This is the left side cover of a curtain robot, and it houses a sprung slider. Datum: the body's middle; x outward, y to the rear, z up.

- Continues a pebble 69 × 54 × 114 mm (superellipse sections, exponent 3.8) outward from x 22.7.
- Slider: bar 6.6 wide at y 0, x 24.4 to 29.3, with a 1.7 groove in its outer face. Its foot is 19.9 wide; the underside stops at z −43.2.
- A 6.5 mm spring at x 27.2, y −6.8 pushes up on the cover with up to 25 N; its guide's head seats at z 39.
- The slider's shoulder, y −3.3 to 10.8, lies under the arm's foot and sinks to z 10.8. The arm, x 23.3 to 29.3, leaves rearward; behind y 13 its lowest underside is at z 18.
- Other hangers pass outward above z 44, from y −3.7 back.
- Release tabs 15.6 high, reaching x 28.5, work through the front and rear walls at z 0. They slide 2 mm inward; their springs push on the cover at x 25.9, y ±11.4, with up to 5 N each.
- A plate closes the inside, held at y ±15, z 13.6 and −27.
- 100,000 a year, indoors.

The cover is a visible shell full of guides, so it is ABS with 1.8 mm walls from a two-plate mould. Everything is drawn along x: guides, screw posts and stops are ribs on the inside, and the tab windows are open toward the seam. No slide is needed.

Two 1.1 mm ribs stand 20.5 mm apart at their tips and guide the foot with 0.3 mm a side. A cross rib at z −43.2 is the lower stop. The front guide ends in a ledge at z 39 that takes the spring's 25 N. The spring stands 6.8 mm off the bar's middle and would tilt the slider, so a fin runs in the bar's groove.

In front of y −4.2 the cover keeps its full height as a horn. Behind it the wall is cut down to z 41.3, under the passing hangers. A slot through the rear wall, down to z 17.7, lets the arm sink to its lowest place. Shallow grooves mark the outside.

The model, in build123d:

```python
"""Left cover. The right cover is built with x outward, then mirrored: the result lies at negative x, and its outward is -x. Origin: the body's middle."""

import functools
import math
from build123d import *

DRAFT = 0.6
PLAY = 0.2  # a side, between mouldings that slide or pass
FRONT, REAR = -1, 1
BOTH = (1, -1)
BODY_W, BODY_D, BODY_H = 69, 54, 114
FULL = 3.8
SEAM_X = 22.5
RIB_T = 1.1
SMALL_BOSS_D = 4.4
SMALL_PILOT = 1.6
COVER_X = SEAM_X + PLAY
COVER_WALL = 1.8
NOTCH_Y, NOTCH_Z, NOTCH_CORNER = -4.2, 41.3, 1
GROOVE_CENTRE, GROOVE_RADII, GROOVE_W, GROOVE_DEPTH, GROOVE_END_X = 72, (68.5, 66.5, 64.5), 0.7, 0.4, 24.8
PLATE_T = 1.5
CUP_DEPTH = 2
CUP_FLOOR = 1.3
PLATE_X = COVER_X + PLATE_T
PLATE_SCREWS = [(s * 15, z) for z in (13.6, -27) for s in BOTH]
TAB_H, TAB_X, TAB_CORNER = 15.6, 28.5, 1.3
TAB_BACK = 14
TAB_TRAVEL = 2
WING_T = 2
TAB_GUIDE_L = 10
TAB_REST_L = 14
TAB_REST_Z = 4
BARB_Y = 19.4
HOOK_X = 25
VEE = 29
ROD_D, ROD_THIN, ROD_THICK = 16, 8, 40
OVERTRAVEL = (2.8, 1.6)  # below and above, more than all play, so that the springs bear on the rod and never on a stop
SLANT = math.cos(math.radians(VEE))
STROKE_DOWN, STROKE_UP = (round((d - ROD_D) / 2 * (1 + 1 / SLANT) + more, 1) for d, more in ((ROD_THIN, -OVERTRAVEL[0]), (ROD_THICK, OVERTRAVEL[1])))
ARM_T = 6
LUG_T = 3.5
ARM_X = HOOK_X - LUG_T / 2
BAR_W = 6.6
FOOT_Z = -31.8
FOOT_H = 4
FOOT_BEVEL = 0.8
LUG_FOOT = 24.5
LUG_PLAY = 0.1
SLIDER_TO = ARM_X + ARM_T
SHOULDER_H = 2.2  # height of the slider's shoulder, under the arm's foot
SPRING_X = 27.15
SPRING_Y = 6.8
SPRING_D = 6.5
GUIDE_Y, LEDGE_Z, LEDGE_T = 10.8, 39, 1.6
FIN_X, FIN_Z, FIN_L = 28, 5, 10  # a rib that runs in the bar's groove, and keeps the slider upright against the spring
BACKBONE_Y, BACKBONE_Z, BACKBONE_L, SPRING_REST_L = 2.2, -2, 72, 63  # ribs of the cover behind the slider and its spring
PLATE_TOP = 17.6
STAY_Z = LUG_FOOT - LUG_PLAY - SHOULDER_H + STROKE_DOWN - PLAY  # plate and rear guide end under the slider's shoulder at its lowest
SPRING_Z, FOOT_STOP = FOOT_Z + FOOT_H, FOOT_Z + STROKE_DOWN


def spread(length):
    """How much a drafted feature widens over that length."""
    return 2 * length * math.tan(math.radians(DRAFT))


def post(tip, way, d, length):
    """A drafted boss or core pin: d across at its tip, and wider along way."""
    return Solid.make_cone(d / 2, (d + spread(length)) / 2, length, Plane(tip, z_dir=way))


def rib(tip, way, size, length):
    """A drafted rib or pocket: size at its tip (the other two axes, in the order x, y, z), and wider along way."""
    root = Plane(Vector(tip) + Vector(way) * length, x_dir=(0, 1, 0) if way[0] else (1, 0, 0), z_dir=-Vector(way))
    return Solid.extrude_taper(Face.make_rect(*(side + spread(length) for side in size), root), root.z_dir * length, DRAFT)


def oval(plane, wide, high, powers=(FULL,) * 4, lean=0, start=180, count=48):
    """A superellipse of these half axes, with an exponent for each quadrant; lean narrows it along the plane's x, for draft."""
    points = []
    for k in range(count):
        angle = (start + 360 * k / count) % 360
        n, c, s = powers[int(angle // 90)], math.cos(math.radians(angle)), math.sin(math.radians(angle))
        r = (abs(c) ** n + abs(s) ** n) ** (-1 / n)
        points.append(plane.from_local_coords((wide * r * c, (high - lean * wide * r * c) * r * s)))
    return Face(Wire([Edge.make_spline(points, periodic=True, parameters=list(range(count + 1)))]))


@functools.cache
def cover_skin(inset=0):
    """The pebble that the covers and release tabs are cut from."""
    sections = []
    for k in range(-9, 10):
        c, s = math.cos(math.radians(7.5 * k)), math.sin(math.radians(7.5 * k))
        r = (c ** FULL + abs(s) ** FULL) ** (-1 / FULL)
        sections.append(oval(Plane.XY.offset((BODY_H / 2 - inset) * r * s), (BODY_W / 2 - inset) * r * c, (BODY_D / 2 - inset) * r * c))
    return Solid.make_loft([section.outer_wire() for section in sections])


def cover_notch():
    """All behind the horn and above the cover's cut-down edge."""
    with BuildPart() as notch:
        with BuildSketch(Plane.YZ.offset(SEAM_X - 1)):
            with Locations((NOTCH_Y, NOTCH_Z)):
                RectangleRounded(40, 40, NOTCH_CORNER, align=(Align.MIN, Align.MIN))
        extrude(amount=16, taper=-DRAFT)
    return notch.part


def arm_slot():
    return rib((SLIDER_TO + PLAY, 20 - BAR_W / 2 - PLAY, PLATE_TOP + 14.1), (-1, 0, 0), (40, 28), 8)


def spring_ways(sides=BOTH):
    """The room that a hanger spring takes over the whole stroke; the plate has it on both sides, to serve either cover."""
    low = SPRING_Z + STROKE_DOWN - 0.1
    return [Solid.make_cylinder(SPRING_D / 2 + PLAY - 0.05, LEDGE_Z - 0.1 - low, Plane((SPRING_X, s * SPRING_Y, low))) for s in sides]


def foot_way():
    """The room for the slider's foot on its lower stop, where the cover's wall curves in."""
    edge = SLIDER_TO + PLAY
    with BuildPart() as room:
        with BuildSketch(Plane.XZ):
            Polygon((PLATE_X, FOOT_STOP), (edge - FOOT_BEVEL - 0.1, FOOT_STOP), (edge, FOOT_STOP + FOOT_BEVEL + 0.1), (edge, BACKBONE_Z - BACKBONE_L / 2 - 0.5),
                    (PLATE_X, BACKBONE_Z - BACKBONE_L / 2 - 0.5), align=None)
        extrude(amount=GUIDE_Y - RIB_T / 2 - 0.1, both=True)
    return room.part


def tab_outline(play, side):
    """A release tab or its window, seen from the front, running through the cover's wall on that side."""
    edge = TAB_X + play
    with BuildPart() as window:
        with BuildSketch(Plane.XZ.offset(-side * (BARB_Y - 1))) as outline:
            Polygon((SEAM_X - 1, -TAB_H / 2 - play - 0.1), (edge, -TAB_H / 2 - play), (edge, TAB_H / 2 + play), (SEAM_X - 1, TAB_H / 2 + play + 0.1), align=None)
            fillet(outline.vertices().group_by(Axis.X)[-1], TAB_CORNER + play)
        extrude(amount=-side * 12)
    return window.part


@functools.cache
def make_right_cover():
    out, reach, tips = (1, 0, 0), 12, PLATE_X + 0.1
    low, gate = FOOT_STOP - LEDGE_T, TAB_H / 2 + PLAY + 0.1 + RIB_T / 2
    with BuildPart() as inside:
        for s, top in ((FRONT, LEDGE_Z + LEDGE_T), (REAR, STAY_Z)):  # the foot's guides; each ends in a ledge beside the bar, and the front one seats the spring
            add(rib((tips, s * GUIDE_Y, (low + top) / 2), out, (RIB_T, top - low), reach))
            add(rib((tips, s * (BAR_W / 2 + PLAY + GUIDE_Y) / 2, top - LEDGE_T / 2), out, (GUIDE_Y - BAR_W / 2 - PLAY, LEDGE_T), reach))
        add(rib((tips, 0, low + LEDGE_T / 2), out, (2 * GUIDE_Y, LEDGE_T), reach))  # the slider's lower stop
        add(rib((FIN_X, 0, FIN_Z), out, (RIB_T, FIN_L), reach))
        add(rib((SLIDER_TO + 2 * PLAY, 0, FIN_Z + FIN_L / 2 - RIB_T), out, (2 * BACKBONE_Y, RIB_T), reach))  # braces the fin
        add(rib((SPRING_X + SPRING_D / 2 + PLAY, FRONT * SPRING_Y, 0), out, (RIB_T, SPRING_REST_L), reach))
        add([rib((SLIDER_TO + PLAY, s * BACKBONE_Y, BACKBONE_Z), out, (RIB_T, BACKBONE_L), reach) for s in BOTH])
        for s in BOTH:
            for t in BOTH:  # guides and both stops of the release tabs
                add(rib((tips, s * (TAB_BACK + WING_T + TAB_GUIDE_L / 2), t * gate), out, (TAB_GUIDE_L, RIB_T), reach))
                add(rib((TAB_X + PLAY, s * (GUIDE_Y + TAB_REST_L / 2), t * TAB_REST_Z), out, (TAB_REST_L, RIB_T), reach))
            add(rib((tips, s * (GUIDE_Y + TAB_BACK - TAB_TRAVEL) / 2, TAB_H / 2 - 0.4), out, (TAB_BACK - TAB_TRAVEL - GUIDE_Y, RIB_T), reach))
        add([post((COVER_X + CUP_DEPTH + CUP_FLOOR, y, z), out, SMALL_BOSS_D, reach) for y, z in PLATE_SCREWS])
        add(rib((COVER_X, NOTCH_Y - 0.5, NOTCH_Z + 11), out, (2.2, 20), reach))  # the horn's back wall
    with BuildPart() as room:
        add(cover_skin(COVER_WALL))
        add(inside.part, mode=Mode.SUBTRACT)
    with BuildPart() as grooves:
        with BuildSketch(Plane.YZ.offset(GROOVE_END_X)):
            with Locations((GROOVE_CENTRE, 0), (-GROOVE_CENTRE, 0)):
                for radius in GROOVE_RADII:
                    Circle(radius + GROOVE_W / 2)
                    Circle(radius - GROOVE_W / 2, mode=Mode.SUBTRACT)
            Rectangle(BODY_D + 4, BODY_H, mode=Mode.INTERSECT)
        extrude(amount=reach)
        add(cover_skin(GROOVE_DEPTH), mode=Mode.SUBTRACT)
    with BuildPart() as cover:
        add(cover_skin())
        split(bisect_by=Plane.YZ.offset(COVER_X))
        add(grooves.part, mode=Mode.SUBTRACT)
        add(room.part, mode=Mode.SUBTRACT)
        add([cover_notch(), arm_slot(), *[tab_outline(PLAY, side) for side in BOTH]], mode=Mode.SUBTRACT)
        add([foot_way(), *spring_ways([FRONT])], mode=Mode.SUBTRACT)
        add([post((COVER_X + 8.6, y, z), (-1, 0, 0), SMALL_PILOT - spread(2.5), 6) for y, z in PLATE_SCREWS], mode=Mode.SUBTRACT)
    return cover.part


with BuildPart() as cover:
    add(make_right_cover().mirror(Plane.YZ))

result = cover.part
```
